If a robot's shoulder overruns its travel at full speed, this part must soak up about 150 J once and then be replaced. The stop and lug behind it can bear 35 kN.

All radii are from the joint's axis. The fixed steel stop spans 74.5 to 85.5 mm. The moving lug has a hollow face of 8.5 mm radius, centred on the 80 mm circle. Its floor has an M3 thread on that circle, 4.5° in front of the hollow's deepest point. The stop must first touch 18° in front of that point. Free room runs from radius 74 to 85.5 mm and 21 mm up from the floor; cables move just outside. A second lug is the mirror image, and one part should fit both. Yearly need: 600.

A spring would throw the arm back, and 150 J in a space this small calls for metal that crushes. Half-hard 1050-H14 aluminium yields at about 100 MPa; the annealed temper is far too soft. A full section 10 mm wide and 19 mm high then gives at 19 kN, but at the screw's hole the block starts to give at about 11 kN. With the force rising from there to an estimated 33 kN, about 7 mm of crush takes 150 J. That has to be tested.

The block follows the 80 mm circle for 18°, about 25 mm. One end is rounded to 8.5 mm, so it beds into the lug's hollow. The sides at radii 75 and 85 clear the neighbours by 1 and 0.5 mm until the block is crushed. Squeezed from 25 to 18 mm, it swells by about 0.7 mm a side, and so bulges out of its free room toward the cables. As it stands on the floor, it also grows from 19 to about 21.7 mm in height, where only 21 mm are free. So the block as drawn is too big: it must be cut down to radii 75 to 84 and a height of 17 mm. That leaves about 77 mm² at the hole; the force then rises from about 8 kN to an estimated 29 kN, and 150 J takes about 8 mm. Squeezed to 17 mm, the smaller block fills about radii 74.2 to 84.8 and 20 mm of height, and stays in its room. The test must show how far it really swells, and after a crash the cables must be checked as well.

One M3 screw only holds it in place. Its hole is counterbored from both faces, so the part can be turned over for the other lug. That leaves about 107 mm² at the hole, where crushing begins. It is milled from plate.

CAD program (OpenSCAD, mm):

```openscad
// J2 buffer.

$fn = 96;
eps = 0.01;

CLEAR_3 = 3.4;
COUNTERBORE_3 = 6;

J2_STOP_R = 80;
// arc and hole: degrees from its round end
J2_BUFFER_W = 10;
J2_BUFFER_H = 19;
J2_BUFFER_ARC = 18;
J2_BUFFER_HOLE = 4.5;
J2_BUFFER_SEAT = 3.5;
LUG_CUT = 17;
LUG_ROUND = 2 * asin(LUG_CUT / 4 / J2_STOP_R);
ARC_STEPS = 72;

function polar(r, angle) = r * [cos(angle), sin(angle)];

function arc(r, start, end) =
    [for (k = [0 : ARC_STEPS]) polar(r, start + (end - start) * k / ARC_STEPS)];

module sector(inner, outer, start, end) {
    polygon(concat(arc(outer, start, end), arc(inner, end, start)));
}

// A round-ended slot along an arc about the origin.
module bow(r, width, start, end) {
    sector(r - width / 2, r + width / 2, start, end);
    for (angle = [start, end])
        translate(polar(r, angle))
            circle(d = width);
}

module j2_buffer_sketch() {
    intersection() {
        bow(J2_STOP_R, LUG_CUT, LUG_ROUND, 2 * J2_BUFFER_ARC);
        sector(J2_STOP_R - J2_BUFFER_W / 2, J2_STOP_R + J2_BUFFER_W / 2,
               -J2_BUFFER_ARC, J2_BUFFER_ARC);
    }
}

difference() {
    linear_extrude(height = J2_BUFFER_H)
        j2_buffer_sketch();

    translate(polar(J2_STOP_R, J2_BUFFER_HOLE)) {
        // screw seats
        translate([0, 0, J2_BUFFER_H - J2_BUFFER_SEAT])
            cylinder(d = COUNTERBORE_3, h = J2_BUFFER_SEAT + eps);
        translate([0, 0, -eps])
            cylinder(d = COUNTERBORE_3, h = J2_BUFFER_SEAT + eps);

        // screw hole
        translate([0, 0, -eps])
            cylinder(d = CLEAR_3, h = J2_BUFFER_H + 2 * eps);
    }
}
```
